- A round cap on each side of a robot's head; it hides the frame's fixing and finishes the side.
- Datum: the head's centre, x outwards along the ear's axis.
- Frame: a 2 mm metal wing with its outer face at x 104 and a 4.5 mm hole on the axis, reached from inside.
- Head shell: two halves that close round the ear from front and rear, after it is fitted. Their round opening is 70 across at x 112 and narrows to 67.7 at its mouth, x 125; front to rear it is 1.2 less.
- It should stand proud of the mouth by 10 to 20 mm.
- Load: knocks, and hands that pull at it.
- Painted, seen from close by. 600 a year.

The opening narrows outwards and the shell closes last, so the ear can be wider inside than the mouth. It is a cup, 68 mm across at its rim at x 112, and tapers by 0.09 mm in radius per millimetre to its face at x 139. The taper follows the opening with a gap of 0.4 to 1 mm, serves as draft, and lets the shell catch the ear if its screw ever lets go.

It is moulded in ABS with a 2.5 mm wall, an 8 mm radius round the face, and paint on top. One screw is enough for a round piece. A central post, 8.6 mm across at its foot, reaches 8 mm past the rim to the wing and holds a heat-set M4 insert.

A solid post would leave a sink mark in the middle of the face. So it is hollow beyond the insert, narrowing from 5 to 4.4 mm, and the hole ends 1.7 mm under the face.

The post's own wall is 2.4 mm where it meets the face, and a painted face stands about 60% of its own wall, 1.5 mm. With an even 2.5 mm face the joint would be 3.1 mm thick, and would leave a ring-shaped sink mark, about 7 mm across, in the middle. So the face is thinned from inside to 1.7 mm, both at the end of the hole and in a ring 2 mm wide round the post. That brings the joint down to 2.6 mm, about the same as the wall. Beyond the ring the face thickens again over 2.4 mm, because a sharp step could show through the paint too.

The thinned face also carries any pull on the ear. At 50 N, about what fingers can hold on a smooth taper, it is bent to 1.25 x 50 / 1.7² = 22 MPa, reckoned as a plate held at its edge. That is about half the yield stress of ABS.

CAD program (FreeCAD, mm):

```python
"""Ear. The origin is the middle of the rim, at the brief's x 112; Z points outwards, along the brief's x."""

import math
import FreeCAD as App
import Part
from FreeCAD import Vector

SKIN = 2.5  # mouldings
INSERT_D, INSERT_LENGTH = 5, 6  # M4 heat-set insert
EAR_D, EAR_X, EAR_RIM_X, EAR_TAPER = 68, 139, 112, 0.09
WING_X = 104
THIN_FACE, THIN_D, THIN_SLOPE = 1.7, 13.3, 3  # the face at the post, against a sink mark: its wall, its width across, and the run per mm as it thickens again


def cones(z, spots, d, length, draft):
    """Round posts that stand on a plane and widen by the draft."""
    return [Part.makeCone(d / 2, d / 2 + length * math.tan(math.radians(draft)), length, Vector(x, y, z)) for x, y in spots]


def ear_cup(inset, past=0):
    height = EAR_X - EAR_RIM_X
    cup = Part.makeCone(
        EAR_D / 2 - inset + past * EAR_TAPER,
        EAR_D / 2 - inset - (height - inset) * EAR_TAPER,
        height - inset + past,
        Vector(0, 0, -past),
    )
    top = max(cup.Edges, key=lambda e: e.CenterOfMass.z)
    return cup.makeFillet(8 - inset, [top])


foot = WING_X - EAR_RIM_X
ear = ear_cup(0).cut(ear_cup(SKIN, 1))
# the post then fills the middle, and leaves a ring
ear = ear.cut(Part.makeCone(THIN_D / 2 + THIN_SLOPE * (SKIN - THIN_FACE), THIN_D / 2, SKIN - THIN_FACE, Vector(0, 0, EAR_X - EAR_RIM_X - SKIN)))
ear = ear.multiFuse(cones(foot, [(0, 0)], 8.6, EAR_X - WING_X - 1, 0.6)).removeSplitter()
ear = ear.cut(Part.makeCylinder(INSERT_D / 2, INSERT_LENGTH, Vector(0, 0, foot)))
ear = ear.cut(Part.makeCone(INSERT_D / 2, INSERT_D / 2 - 0.3, EAR_X - WING_X - INSERT_LENGTH - THIN_FACE, Vector(0, 0, foot + INSERT_LENGTH)))

result = ear.removeSplitter()
Part.show(result)
```
